- Closes a soldering robot's cast base from below and carries 2 kg of electrics; 300 a year.
- Datum: middle of the base's front edge, panel underside; x right, y rear, z up.
- Rim: 584 x 508, outer corners R12, plus a nose (x -43 to 113) to y 537. A 570 wide front cover reaches y -47.
- Base threads: M5 (±276, 16/492); M4 (±281, 135/382), (-30/195, 11), (-175/118, 497).
- Rear openings to close, up to z 80, face at y 505: x 132 to 258, -162 to -56 at the top, 2 mm wider on each side at the rim; top corners R5, as cast.
- There, at (x, z): inlet 28 x 48 (232, 40); fan, M4 on 50 square (168, 42); jack 15 x 19 (-76, 40); 25-pole sockets (-122, 28/54).
- Units: M4 (170/220, 175/325), (232, 393/467), earth (160, 440); M3 (217, 52.5/107.5), (116, 35/105).
- Boards, M3 standoffs 5 inside corners and at the middle of sides over 120: 180 x 130 (-160, 190); 150 x 90 (-135, 360); 100 x 64 (30, 160/244/328/412).
- Air must cross the boards.

The supplies, most boards and the rear connectors mount here, so the panel is best made as a tray that comes out with its wiring complete. It is one 1.5 mm galvanised sheet, lasered and bent twice. The zinc protects it without paint, so the earth stud finds bare metal and nothing needs masking.

The outline stays 1 mm inside the rim at front and sides and runs forward under the front cover. The two front corners have an 11 mm radius about (±280, 12), the centre of the rim's 12 mm one; a 4 mm radius would stand 1.9 mm outside the rim, as a bare sheet edge. Four M5 and eight M4 holes hold it to the base.

Two flanges, 78 mm high, fold up at the rear and close the openings with 1 mm of play at each side at the top and 3 mm at the rim. Their top corners are rounded to 5 mm, like the openings', and clear them by over 1 mm. Square corners would clear them by only 0.1 mm, which casting and paint can use up, so the panel might jam. Inlet, fan and sockets sit in the flanges, so no lead ties the panel to the casting's rear wall.

Fourteen slots of 4 x 60 mm at the front left let air in, about 3,300 mm² in all. The fan is at the rear right, so the air crosses the floor diagonally. Standoffs are pressed into 4.2 mm holes.

CAD program (build123d, mm):

```python
"""Bottom panel. Floor of the base, with two flanges that close the rear bays."""

import math
from build123d import *

CLEAR = {2.5: 2.9, 3: 3.4, 4: 4.5, 5: 5.5, 6: 6.6, 8: 9}
STANDOFF_HOLE = 4.2
SHEET = 1.2
FOOT_H, PANEL_T = 12, 1.5
BASE_W = 584
BASE_D = 508
BASE_R = 12  # corners of the base's rim
RIB_Y, RIB_X = (135, 260, 382), (-160, 195)
NOSE_W, NOSE_END = 156, 537  # width and rear end of the base's nose
FEET = [(x, y) for x in (-276, 276) for y in (16, 492)]
RIM_BOSSES = [(x, y) for x in (-281, 281) for y in (RIB_Y[0], RIB_Y[2])] + [(x, 11) for x in (-30, RIB_X[1])] + [(-175, 497), (118, 497)]
MAINS_BAY = (132, 258)
SIGNAL_BAY = (-162, -56)
BAY_TOP = 92
FRONT_W = 570
FRONT_OUT = 47
D25 = 47
X_AXIS = 35
BOARD_HOLE_IN = 5
MAIN_BOARD = (180, 130)
DRIVER_BOARD = (100, 64)
IO_BOARD = (150, 90)
MAIN_AT = (-160, 190)
IO_AT = (-135, 360)
DRIVERS_AT = [(30, 160 + 84 * k) for k in range(4)]
SUPPLY_AT, SUPPLY_SCREWS = (195, 250), [(x * 25, y * 75) for x in (-1, 1) for y in (-1, 1)]
LOGIC_SUPPLY_AT, LOGIC_SUPPLY_SCREWS = (217, 80), [(0, s * 27.5) for s in (-1, 1)]
RELAY_AT, RELAY_SCREWS, INTAKE_X = (116, 70), [(0, s * 35) for s in (-1, 1)], -240
FILTER_AT = (232, 430)
FILTER_SCREWS = (-37, 37)
EARTH_AT = (160, 440)
INLET_AT, FAN_AT, FAN_HOLES, IO_PORTS, SERIAL_AT = (232, 52), (168, 54), 50, [(-122, z) for z in (40, 66)], (-76, 52)
REAR_Y = BASE_D - 3
CUT = Mode.SUBTRACT


def sin(degrees):
    return math.sin(math.radians(degrees))


def tan(degrees):
    return math.tan(math.radians(degrees))


def square(pitch, x=0, y=0):
    return [(x + i * pitch / 2, y + j * pitch / 2) for i in (-1, 1) for j in (-1, 1)]


def rect(x0, x1, y0, y1, r=0):
    return [(x0, y0, r), (x1, y0, r), (x1, y1, r), (x0, y1, r)]


def around(x, y, w, h, r=0):
    return rect(x - w / 2, x + w / 2, y - h / 2, y + h / 2, r)


def outline(corners):
    """A face through corners (x, y) or (x, y, radius)."""
    points, runs = [Vector(c[0], c[1]) for c in corners], []
    for k, p in enumerate(points):
        a, b = (points[k - 1] - p).normalized(), (points[(k + 1) % len(points)] - p).normalized()
        r, half = (*corners[k], 0)[2], a.get_angle(b) / 2
        runs.append((p + a * r / tan(half), p + (a + b).normalized() * (r / sin(half) - r), p + b * r / tan(half)) if r else (p,))
    edges = []
    for run, following in zip(runs, runs[1:] + runs[:1]):
        if len(run) > 1:
            edges.append(Edge.make_three_point_arc(*run))
        if (following[0] - run[-1]).length > 1e-6:
            edges.append(Edge.make_line(run[-1], following[0]))
    return Face(Wire(edges))


def folded(line, t=SHEET):
    """Section of bent sheet: t thick to the left of a line of corners (x, y) or (x, y, inner radius)."""
    points, near, far = [Vector(c[0], c[1]) for c in line], [], []
    ways = [(q - p).normalized() for p, q in zip(points, points[1:])]
    for k, p in enumerate(points):
        a, b = ways[max(k - 1, 0)], ways[min(k, len(ways) - 1)]
        q, turn, r = p + Vector(-a.Y - b.Y, a.X + b.X) * t / (1 + a.dot(b)), a.cross(b).Z, (*line[k], t)[2]
        radii = (0, 0) if abs(turn) < 1e-9 else (r + t, r) if turn > 0 else (r, r + t)
        near.append((p.X, p.Y, radii[0]))
        far.append((q.X, q.Y, radii[1]))
    return near + far[::-1]


def prism(axis, corners, start, end, mode=Mode.ADD, taper=0):
    """Extrudes an outline along x (corners in y, z), y (x, z), z (x, y) or the normal of a plane."""
    plane, way = {"x": (Plane.YZ, 1), "y": (Plane.XZ, -1), "z": (Plane.XY, 1)}[axis] if isinstance(axis, str) else (axis, 1)
    face = corners if isinstance(corners, Face) else outline(corners)
    face = face if face.normal_at().Z * way * (end - start) > 0 else -face
    extrude(plane.offset(way * start) * face, abs(end - start), taper=taper, mode=mode)


def disc(x, y, d):
    return Face(Wire.make_circle(d / 2, Plane((x, y, 0))))


def pierced(axis, points, d, start, end):
    """Laser-cut holes."""
    for x, y in points:
        prism(axis, disc(x, y, d), start, end, CUT)


def board_holes(size):
    """One at each corner, and one in the middle of each long edge."""
    across, along = ((-1, 0, 1) if side > 120 else (-1, 1) for side in size)
    return [(i * (size[0] / 2 - BOARD_HOLE_IN), j * (size[1] / 2 - BOARD_HOLE_IN)) for i in across for j in along if i or j]


def moved(points, by):
    return [(p[0] + by[0], p[1] + by[1]) for p in points]


def dsub_cutout(x, z, pitch, y0, y1):
    prism("y", around(x, z, pitch - 7, 10, 2), y0, y1, CUT)
    pierced("y", [(x + s * pitch / 2, z) for s in (-1, 1)], CLEAR[3], y0, y1)


def base_standoffs():
    return [p for size, at in ((MAIN_BOARD, MAIN_AT), (IO_BOARD, IO_AT), *((DRIVER_BOARD, at) for at in DRIVERS_AT)) for p in moved(board_holes(size), at)]


w, rear, front = BASE_W / 2 - 1, REAR_Y - 2 * PANEL_T, -FRONT_OUT + 4
n0, n1, y0, y1 = X_AXIS - NOSE_W / 2 + 1, X_AXIS + NOSE_W / 2 - 1, REAR_Y - 2, REAR_Y + 1
with BuildPart() as panel:
    prism("z", [(w, 1, BASE_R - 1), (w, rear, 8), (n1, rear), (n1, NOSE_END - 1, 10),
                (n0, NOSE_END - 1, 10), (n0, rear), (-w, rear, 8), (-w, 1, BASE_R - 1)], 0, PANEL_T)
    prism("z", [(-FRONT_W / 2 + 2, BASE_R), (-FRONT_W / 2 + 2, front, 3), (FRONT_W / 2 - 2, front, 3), (FRONT_W / 2 - 2, BASE_R)], 0, PANEL_T)  # under the front cover
    for x0, x1 in (MAINS_BAY, SIGNAL_BAY):
        prism("x", folded([(rear - 5, 0), (REAR_Y, 0), (REAR_Y, BAY_TOP - FOOT_H - 2)], PANEL_T), x0 + 1, x1 - 1)
    fillet(panel.edges().filter_by(Axis.Y).group_by(Axis.Z)[-1], 5)  # the flanges' top corners clear the cast ones
    pierced("z", FEET, CLEAR[5], 0, PANEL_T)
    pierced("z", RIM_BOSSES + moved(SUPPLY_SCREWS, SUPPLY_AT), CLEAR[4], 0, PANEL_T)
    pierced("z", moved(LOGIC_SUPPLY_SCREWS, LOGIC_SUPPLY_AT) + moved(RELAY_SCREWS, RELAY_AT), CLEAR[3], 0, PANEL_T)
    pierced("z", [EARTH_AT] + [(FILTER_AT[0], FILTER_AT[1] + y) for y in FILTER_SCREWS], CLEAR[4], 0, PANEL_T)
    pierced("z", base_standoffs(), STANDOFF_HOLE, 0, PANEL_T)
    for k in range(14):  # air comes in at the front
        prism("z", around(INTAKE_X + 10 * k, 70, 4, 60, 2), 0, PANEL_T, CUT)
    prism("y", around(INLET_AT[0], INLET_AT[1] - FOOT_H, 28, 48, 1), y0, y1, CUT)  # IEC 60320 C14 module
    prism("y", around(SERIAL_AT[0], SERIAL_AT[1] - FOOT_H, 15, 19, 0.5), y0, y1, CUT)  # keystone RJ45
    pierced("y", square(FAN_HOLES, FAN_AT[0], FAN_AT[1] - FOOT_H), CLEAR[4], y0, y1)
    for k, h in enumerate((26, 40, 50, 54, 54, 50, 40, 26)):
        prism("y", around(FAN_AT[0] + 6.5 * (k - 3.5), FAN_AT[1] - FOOT_H, 4, h - 4, 2), y0, y1, CUT)
    for x, z in IO_PORTS:
        dsub_cutout(x, z - FOOT_H, D25, y0, y1)

result = panel.part
```
